Between a robot's roll reducer and its cast forearm a joining piece is needed, which also supports the drive shaft on the axis. The datum is the reducer's output face: a 110 mm disc standing 7 mm proud of the fixed case, with twelve M8 threads on a 94 mm circle and, inside them, an O-ring of 70 x 2 mm in its face; the forearm ends 46 mm ahead in a 158 mm flange, 22 mm thick, with ten holes for M8 x 35 screws on a 142 mm circle and a spigot of 112 mm, 5 mm long. A spot drilled in the piece's side, in line with a screw of each circle, shows the roll's zero against a like spot on the gearbox. The shaft runs in a 25 x 42 x 9 mm bearing, 11 to 20 mm ahead, and a 30 x 42 x 7 mm seal just behind it must keep the reducer's grease out of the forearm. It passes 1,850 N m of bending and 370 N m of twist, reversing in every cycle; 400 a year.

Every feature is round about one axis, so it is turned from 6061-T6 bar and drilled. The alloy keeps weight off the elbow.

A recess of 110 mm, 4 mm deep, centres it on the reducer's disc and leaves 3 mm to the fixed case. Ahead of it a 20 mm web takes the twelve M8 screws. Bending loads the worst one with 4 x 1,850 / (12 x 0.094) = 6.6 kN, well within an M8's preload.

In front, a 112 mm bore takes the forearm's spigot and hides the screw heads. The rim round it is 23 mm wide and holds ten M8 threads on a 142 mm circle, at 4 x 1,850 / (10 x 0.142) = 5.2 kN each. The screws engage about 13 mm, over one and a half diameters, which suits aluminium.

Seal and bearing sit in 42 mm bores on either side of a 3 mm land of 38 mm bore, which stops both. The disc's O-ring bears on the flat web between seal and screws, and keeps the grease from creeping out through the joint.

CAD program (FreeCAD, mm):

```python
"""Forearm adapter. Z points ahead along the axis, and the reducer's output face lies at z = 44."""

import math
import FreeCAD as App
import Part
from FreeCAD import Vector


def polar(radius, angle):
    return radius * math.cos(math.radians(angle)), radius * math.sin(math.radians(angle))


def ring(diameter, count, first=0):
    return [polar(diameter / 2, first + 360 * k / count) for k in range(count)]


EDGE = 0.4
SCREW_SIZE, PITCH, CLEARANCE = 8, 1.25, 9
REDUCER_CARRIER, REDUCER_FACE = 110, 44
OUTPUT_SCREW_GRIP = 20
COLLAR = 158
ADAPTER_Z = 40
TUBE_ROOT = 90
TUBE_FLANGE = 22
TUBE_SCREW_LENGTH = 35
PLUG_SUNK = 6
MARK, MARK_DEPTH = 2.5, 2
OUTSIDE = [(COLLAR, TUBE_ROOT)]
INSIDE = [(REDUCER_CARRIER, REDUCER_FACE), (42, 52), (38, 55), (42, 64), (112, TUBE_ROOT)]
DOWN = Vector(0, 0, -1)


def stepped(z, steps):
    points = []
    for diameter, end in steps:
        points += [Vector(diameter / 2, 0, z), Vector(diameter / 2, 0, end)]
        z = end
    return points


def half_section(z, outside, inside, edge=EDGE):
    """A turned piece's half section, with its outer corners chamfered."""
    corners = stepped(z, outside) + stepped(z, inside)[::-1]
    points = []
    for before, corner, after in zip([corners[-1], *corners], corners, [*corners[1:], corners[0]]):
        back, on = before - corner, after - corner
        if back.cross(on).y > 0:
            points += [corner + way.normalize() * edge for way in (back, on)]
        else:
            points.append(corner)
    return points


def turned(z, outside, inside):
    points = half_section(z, outside, inside)
    profile = Part.Face(Part.makePolygon([*points, points[0]]))
    return profile.revolve(Vector(0, 0, 0), Vector(0, 0, 1), 360)


def clearance_holes(spots, z, grip, past=1):
    return [Part.makeCylinder(CLEARANCE / 2, grip + past, Vector(u, v, z), DOWN) for u, v in spots]


def tapped_holes(spots, z, length, grip):
    thread_depth = length - grip + 2 * PITCH
    drill_depth = thread_depth + 2 * PITCH
    holes = []
    for u, v in spots:
        thread = Part.makeCylinder(SCREW_SIZE / 2, thread_depth, Vector(u, v, z), DOWN)
        drill = Part.makeCylinder((SCREW_SIZE - PITCH) / 2, drill_depth, Vector(u, v, z), DOWN)
        holes.append(thread.fuse(drill))
    return holes


def drilled(place, way, depth, diameter):
    """A drilled hole that ends in the drill's point."""
    hole = Part.makeCylinder(diameter / 2, PLUG_SUNK + depth, place - way * PLUG_SUNK, way)
    point = Part.makeCone(diameter / 2, 0, 0.3 * diameter, place + way * depth, way)
    return hole.fuse(point)


adapter = turned(ADAPTER_Z, OUTSIDE, INSIDE)
adapter = adapter.cut([
    *clearance_holes(ring(94, 12), REDUCER_FACE + 20, OUTPUT_SCREW_GRIP),
    *tapped_holes(ring(142, 10), TUBE_ROOT, TUBE_SCREW_LENGTH, TUBE_FLANGE),
    drilled(Vector(-COLLAR / 2, 0, ADAPTER_Z + 5), Vector(1, 0, 0), MARK_DEPTH, MARK),
])

result = adapter
Part.show(result)
```
